- Two gripping arms face each other and are pushed by one cylinder. A link on each side makes them close evenly.
- Its ends turn on 24.9 mm stubs, one on each arm, 144.8 apart. Each stub stands 50 from its arm's pivot, square to the link.
- The cylinder gives each arm up to 2.7 kNm. If one jaw is blocked, the two links together pass the free arm's whole torque across.
- Sideways there are 21 mm between the arm's cheek and the next plate, and a 6 mm retaining pin through the stub must fit there too.
- Movement: 10° of arm swing, some 200 times a shift, in grit and rain.
- 72 a year.

A blocked jaw puts 2.7 kNm / 50 mm = 54 kN into the pair, so 27 kN into one link. That is the case to design for.

The link is a plain strip with round ends, 187 x 42 x 12. Beside the hole 17 mm of width remain, and 27,000 / (17 x 12) = 132 MPa. The hole bears 90 MPa on its stub. Hard plate of 450 HB suits both, and resists wear by grit without a bush.

With 12 mm of thickness, 9 of the 21 mm are left for the retaining pin and end play.

The laser cuts outline and holes, and the holes are then reamed to 25. Their distance sets how evenly the arms close, so they are reamed in one setting.

The model, in CadQuery:

```python
"""Grip link. One on each side of the arms; the pair bears the cylinder's whole torque when one jaw is blocked."""

import math
import cadquery as cq

T12 = 12
ARM_X = 88
CRANK = 50
CRANK_TURN = math.asin(CRANK / ARM_X)
LINK_PIN = (ARM_X - CRANK * math.sin(CRANK_TURN), CRANK * math.cos(CRANK_TURN))
LINK_L = 2 * math.hypot(*LINK_PIN)
STUB = (25, 40)


result = (
    cq.Workplane("XY")
    .slot2D(LINK_L + 42, 42)
    .extrude(T12)
    .faces(">Z")
    .workplane(origin=(0, 0, 0))
    .pushPoints([(-LINK_L / 2, 0), (LINK_L / 2, 0)])
    .hole(STUB[0])
)
```
